Background: the rear cover of an indoor transport robot, taken off whenever the battery is changed. Positions are from the floor under the drive axle's middle, with y to the rear.

Requirements:
- Outer face flat at y = 316 at z = 228, drawn in to 297 at z = 29, with arched cheeks that end at the side panels (inner faces x = ±227).
- Top edge joined to a rim above it at z = 302; at least 25 mm clear of the floor.
- Three sonars at z = 142, x = 0 and ±137, each with two 15 mm eyes 22 mm apart, to look out freely.
- A switch panel behind, reached through 156 x 64 mm at z = 260; its hood ends 4 mm inside the outer face.
- A 50 mm speaker at x = -52, z = 196.
- Two level M4 screws at x = ±94, z = 48, heads 7.6 mm.
- Air outlets low in the middle, too narrow for a finger.
- Yearly need: 100.

One curved skin with many openings suits vacuum-formed ABS, since a router can cut all of them in a trimmed blank. A 3 mm wall keeps 1 mm clear of the switch panel's hood, so the cover draws off without catching.

Each sonar looks out of a round-ended slot of 49 x 21 mm, which leaves 6 mm beyond its eyes at the ends and 3 mm above and below. The panel's opening has R8 corners. For the speaker I drill 37 holes of 4 mm in three rings round a middle one, which stay within 42 mm and so inside the speaker's edge.

Six slots of 110 x 4 mm let the air out. At a 10 mm pitch, 6 mm bars remain between them. The two screws pass through 9 mm holes, 0.7 mm clear round their heads, so they seat deeper inside and don't pull on the thin wall.

The part in CadQuery (millimetres):

```python
"""Tail shell."""

import math
import cadquery as cq

WIDTH = 485
NOSE_Y, NOSE_X, NOSE_BLEND = 316, 93, 70
FLANK_X, CORNER_Y, CORNER_R, CHEEK_R = 229, 235, 8, 800
SKIRT_Z, WAIST_Z, DECK_Z = 29, 228, 305
NOSE_TUCK, CORNER_TUCK = 19, 30  # at the skirt
WALL = 3
FLANK_T = 2
SEAM = 0.5
OVERRUN = 20
GLUE = 0.1
SONAR_Z = 142
SONAR_CHEEK_X = 137
SONAR_RECESS = (49, 21)
VENT, VENT_Z, VENT_PITCH, VENTS = (110, 4), 60, 10, 6
SPEAKER_X = -52
GRILLE = (4, ((1, 0), (6, 7), (12, 13), (18, 19)))
RADIO_Z = 196
PANEL_Z = 260
PANEL_WAY = (156, 64)
FLANK_IN = FLANK_X - FLANK_T
TAIL_SCREW = (94, 278, 48)
SIDES = (1, -1)
Z = cq.Vector(0, 0, 1)


def tuck(z):
    return ((z - WAIST_Z) / (WAIST_Z - SKIRT_Z)) ** 2


def plan(z, inset=0.0, overrun=0):
    """The hull's outline at a height, inset from its face; overrun: the cheeks run on past the flanks."""
    nose = cq.Vector(NOSE_X, NOSE_TUCK * tuck(z) - NOSE_Y)
    corner = cq.Vector(FLANK_X, CORNER_TUCK * tuck(z) - CORNER_Y)
    chord = corner - nose
    centre = (nose + corner) * 0.5 + Z.cross(chord.normalized()) * math.sqrt(CHEEK_R**2 - chord.Length**2 / 4)
    r, front, flank = CHEEK_R - inset, nose.y + inset, FLANK_X - inset + overrun
    a = (centre.x + math.sqrt(r**2 - (front - centre.y) ** 2), -front)
    b = (flank, math.sqrt(r**2 - (flank - centre.x) ** 2) - centre.y)
    corners = [(b[0], -b[1]), b, a, (-a[0], a[1]), (-b[0], b[1]), (-b[0], -b[1]), (-a[0], -a[1]), (a[0], -a[1])]
    outline = cq.Workplane("XY").moveTo(*corners[0])
    for k in range(len(corners)):
        q = corners[(k + 1) % len(corners)]
        outline = outline.radiusArc(q, -r) if k % 2 else outline.lineTo(*q)
    face = cq.Face.makeFromWires(outline.wire().val())
    face = face.fillet2D(NOSE_BLEND - inset, [v for v in face.Vertices() if abs(v.X) < flank - 1])
    face = face.fillet2D(max(CORNER_R - inset, 4), [v for v in face.Vertices() if abs(v.X) > flank - 1e-3])
    return face.outerWire().moved(cq.Location((0, 0, z)))


def hull(inset=0.0):
    """The robot's outer form at front and rear, run on past its sides; this cover is the rear, drawn over a tool and trimmed."""
    heights = (SKIRT_Z - OVERRUN, (SKIRT_Z + DECK_Z) / 2, DECK_Z + OVERRUN)
    return cq.Workplane(obj=cq.Solid.makeLoft([plan(z, inset, OVERRUN) for z in heights]))


SKIN_X = FLANK_IN - SEAM
TRIM_Z = DECK_Z - WALL - GLUE
TAIL_SCREW_WAY = 9

outer = hull()


def width_at(x, z, width):
    """The width of an opening on the hull's face at x and z, as seen from the tail."""
    form = outer.val()
    line = cq.Edge.makeLine(cq.Vector(x, 0, z), cq.Vector(x, WIDTH, z))
    hit = max(line.intersect(form).Vertices(), key=lambda v: v.Y)
    face = min(form.Faces(), key=lambda f: f.distance(hit))
    normal = face.normalAt(hit.Center())
    return round(width * abs(normal.y) / math.hypot(normal.x, normal.y), 1)


def tail_holes():
    """The speaker's grille and the ways to the two lower screws, by diameter."""
    grille = [
        (SPEAKER_X + r * math.cos(2 * math.pi * k / n), RADIO_Z + r * math.sin(2 * math.pi * k / n))
        for n, r in GRILLE[1]
        for k in range(n)
    ]
    return {GRILLE[0]: grille, TAIL_SCREW_WAY: [(s * TAIL_SCREW[0], TAIL_SCREW[2]) for s in SIDES]}


def tail_openings():
    openings = cq.Workplane("XZ").pushPoints([(0, VENT_Z + k * VENT_PITCH) for k in range(VENTS)]).slot2D(*VENT)
    for x in (SONAR_CHEEK_X, 0, -SONAR_CHEEK_X):
        width = width_at(x, SONAR_Z, SONAR_RECESS[0])
        openings = openings.pushPoints([(x, SONAR_Z)]).slot2D(width, SONAR_RECESS[1])
    for d, spots in tail_holes().items():
        openings = openings.pushPoints(spots).circle(d / 2)
    return openings.extrude(-WIDTH)


panel_way = (
    cq.Workplane("XZ", origin=(0, 0, PANEL_Z))
    .rect(*PANEL_WAY)
    .extrude(-WIDTH)
    .edges("|Y")
    .fillet(8)
)

tail = cq.Workplane("XY", origin=(0, 0, SKIRT_Z)).box(
    2 * SKIN_X, WIDTH, TRIM_Z - SKIRT_Z, centered=(True, False, False)
)

result = outer.cut(hull(WALL)).intersect(tail).cut(tail_openings()).cut(panel_way)
```
